A pool robot must sink level, but one side needs more lift. There is free room on that side, above the track. Sizes in mm from the floor under the robot's centre; x travel, y outward, z up.
- Inner limit: the frame's wall, y 155.5.
- Outer limit: a side plate from y 189.
- Above: the inside of the domed shell, a given surface, to which the part is fixed.
- Below: a pulley at (x 0, z 102) with the track round it, 39.2 in radius, moving. Two guide wheels reach z 104 at x ±66.
- Shell screws stand in bosses at x ±117.
- Lift: at least 1.5 N, still there after years at up to 5 m depth.
- One per robot, 20,000 a year.

Lift comes from volume, so the part fills the room it is given. A hollow moulding would lose its lift with one leak. Rigid closed-cell foam keeps it, and foamed in a shut mould it comes out to shape with a closed skin. A soft foam won't do: at 5 m the water presses with 0.05 MPa, which in time can squeeze it by a third and leave only about 1.3 N. So the foam needs a compressive strength of at least 0.3 MPa.

The block is 190 mm long, which clears the screw bosses, and reaches from y 157 to 187. Its top copies the shell's inside, which gives a large face for glue. Its underside is flat at z 110, 6 mm above the guide wheels. An arch of 43 mm radius spans the pulley and leaves nearly 4 mm to the moving track.

That comes to roughly 0.2 litres, or about 2 N of lift, to be confirmed when the robot is trimmed in a tank. The sides are drafted by 1° from the flat inner face, where the mould parts.

CAD program (CadQuery, mm):

```python
"""Side float. It fills the room between the frame's wall and the shell, and arches over the track. Outward is -Y here: the float lies from y -157 to -187."""

import cadquery as cq

DRAFT = 1  # degrees, on the sides and the arch
WALL = 3
SKIN = {
    "rim": [(200, 0, 34), (200, 60, 34), (200, 120, 34), (200, 168, 34), (200, 190, 34), (200, 200, 34), (189, 201, 34), (145, 204, 34), (98, 207, 34), (48, 209, 34), (0, 209, 34)],
    "seam": [(199, 0, 50), (199, 60, 50), (199, 120, 50), (199, 168, 50), (199, 190, 50), (199, 199, 50), (188, 200, 52), (145, 203, 68), (98, 205, 86), (48, 206, 106), (0, 206, 116)],
    "skirt": [(196, 0, 70), (196, 60, 70), (196, 120, 70), (196, 167, 70), (196, 188, 68), (195, 197, 67), (185, 198, 71), (143, 201, 85), (97, 202, 101), (48, 203, 118), (0, 203, 128)],
    "shoulder": [(185, 0, 87), (185, 60, 87), (185, 120, 87), (185, 164, 86), (185, 184, 83), (184, 194, 81), (176, 197, 83), (139, 199, 95), (95, 200, 109), (47, 201, 127), (0, 201, 135)],
    "deck": [(175, 0, 90), (175, 59, 90), (175, 118, 90), (173, 159, 90), (170, 177, 89), (166, 187, 89), (159, 190, 91), (132, 192, 98), (93, 194, 113), (46, 197, 133), (0, 198, 141)],
    "before crease": [(170, 0, 91), (170, 58, 91), (167, 115, 91), (160, 152, 92), (153, 170, 93), (148, 180, 93), (139, 184, 96), (121, 187, 101), (90, 191, 116), (45, 195, 138), (0, 196, 146)],
    "crease": [(167, 0, 91), (167, 58, 91), (164, 114, 92), (157, 150, 93), (151, 168, 94), (145, 178, 94), (137, 182, 97), (119, 185, 102), (88, 189, 120), (44, 193, 143), (0, 194, 151)],
    "after crease": [(164, 0, 96), (164, 57, 96), (161, 113, 97), (154, 149, 99), (148, 166, 99), (143, 176, 100), (135, 180, 104), (117, 183, 110), (86, 187, 127), (43, 191, 149), (0, 192, 157)],
    "low hood": [(146, 0, 120), (145, 55, 120), (141, 108, 121), (136, 143, 122), (131, 162, 123), (126, 173, 125), (118, 177, 128), (103, 180, 133), (77, 184, 145), (40, 187, 161), (0, 188, 167)],
    "high hood": [(126, 0, 144), (124, 50, 145), (118, 100, 149), (110, 133, 151), (105, 154, 151), (100, 167, 150), (93, 172, 152), (82, 176, 156), (62, 178, 164), (34, 180, 174), (0, 181, 178)],
    "before scoop": [(112, 0, 157), (107, 45, 160), (93, 90, 167), (82, 120, 172), (78, 142, 173), (74, 157, 170), (69, 164, 170), (60, 167, 173), (47, 169, 177), (26, 170, 181), (0, 170, 183)],
    "scoop foot": [(107, 0, 162), (102, 43, 165), (87, 86, 171), (74, 115, 176), (69, 136, 177), (65, 149, 177), (60, 155, 177), (53, 158, 179), (41, 159, 182), (23, 160, 185), (0, 160, 185)],
    "scoop top": [(103, 0, 185), (98, 41, 186), (83, 82, 187), (69, 110, 187), (63, 130, 184), (59, 142, 183), (54, 147, 183), (47, 150, 184), (36, 151, 186), (20, 152, 187), (0, 152, 187)],
    "crown": [(89, 0, 193), (85, 36, 193), (72, 71, 193), (59, 95, 193), (52, 111, 191), (46, 120, 190), (40, 125, 190), (33, 128, 191), (24, 130, 192), (13, 131, 192), (0, 131, 192)],
    "under cover": [(61, 0, 201), (58, 25, 201), (51, 48, 201), (42, 62, 201), (35, 70, 201), (29, 76, 201), (23, 80, 201), (17, 83, 201), (12, 84, 201), (6, 86, 201), (0, 86, 201)],
}
SKIN_RINGS = 48
TRAY_Z = 195  # top of the block before the shell's inside trims it
PULLEY_Z = 102
SIDE_FLOAT_X, SIDE_FLOAT_Y, SIDE_FLOAT_LOW, SIDE_FLOAT_ARCH = 95, (157, 187), 110, 43  # half length, inner and outer face, underside, radius of the arch


def full_ring(quarter):
    half = [cq.Vector(x, y, z) for x, y, z in quarter] + [cq.Vector(-x, y, z) for x, y, z in quarter[-2:0:-1]]
    return half + [cq.Vector(-p.x, -p.y, p.z) for p in half]


def spline_point(poles, knots, t):
    """The point at t on the clamped cubic B-spline with these poles and whole-numbered knots."""
    span = min(int(t), len(poles) - 4) + 3
    points = poles[span - 3 : span + 1]
    for level in (1, 2, 3):
        for j in range(3, level - 1, -1):
            low, high = knots[span - 3 + j], knots[span + 1 + j - level]
            share = (t - low) / (high - low)
            points[j] = points[j - 1] * (1 - share) + points[j] * share
    return points[3]


def closed_spline(poles):
    """The closed, uniform cubic B-spline with these poles, drawn through its knot points."""
    count = len(poles)
    points = [(a + b * 4 + c) * (1 / 6) for a, b, c in zip(poles, poles[1:] + poles[:1], poles[2:] + poles[:2])]
    tangents = [(poles[2] - poles[0]) * 0.5] + [None] * (count - 1)
    parameters = [float(k) for k in range(count + 1)]
    return cq.Edge.makeSpline(points, tangents=tangents, periodic=True, parameters=parameters, scale=False)


def skin(inset=0.0):
    """The solid under the shell's outer surface, or under one that lies inset below it."""
    net = [full_ring(quarter) for quarter in SKIN.values()]
    last, count = len(net) - 1, len(net[0])

    def moved(i, j):
        point = net[i][j]
        around = (net[i][(j + 1) % count] - point).normalized() + (point - net[i][j - 1]).normalized()
        upward = sum(((net[k + 1][j] - net[k][j]).normalized() for k in (i - 1, i) if 0 <= k < last), cq.Vector())
        inside = point - around.cross(upward).normalized() * inset
        return inside if 0 < i < last else cq.Vector(inside.x, inside.y, point.z - inset)

    knots = [0] * 3 + list(range(last - 1)) + [last - 2] * 3
    ribs = [[moved(i, j) for i in range(last + 1)] for j in range(count)]

    def ring(t):
        return [spline_point(rib, knots, t) for rib in ribs]

    # The loft runs through evenly spaced rings, which keeps it fair.
    fine = [ring(k / 10) for k in range(10 * (last - 2) + 1)]
    run = [0]
    for a, b in zip(fine, fine[1:]):
        run.append(run[-1] + sum((p - q).Length for p, q in zip(a, b)))
    rings = []
    for n in range(SKIN_RINGS + 1):
        s = run[-1] * n / SKIN_RINGS
        k = min(sum(r <= s for r in run), len(run) - 1) - 1
        rings.append(ring((k + (s - run[k]) / (run[k + 1] - run[k])) / 10))
    return cq.Solid.makeLoft([cq.Wire.assembleEdges([closed_spline(points)]) for points in rings])


face = (
    cq.Sketch()
    .push([(0, (SIDE_FLOAT_LOW + TRAY_Z) / 2)])
    .rect(2 * SIDE_FLOAT_X, TRAY_Z - SIDE_FLOAT_LOW)
    .reset()
    .push([(0, PULLEY_Z)])
    .circle(SIDE_FLOAT_ARCH, mode="s")
    .reset()
    .vertices("<Y")
    .fillet(5)
    .reset()
)

foam = (
    cq.Workplane("XZ")
    .workplane(offset=SIDE_FLOAT_Y[0])
    .placeSketch(face)
    .extrude(SIDE_FLOAT_Y[1] - SIDE_FLOAT_Y[0], taper=DRAFT)
    .intersect(cq.Workplane(obj=skin(WALL)))
)

result = foam
```
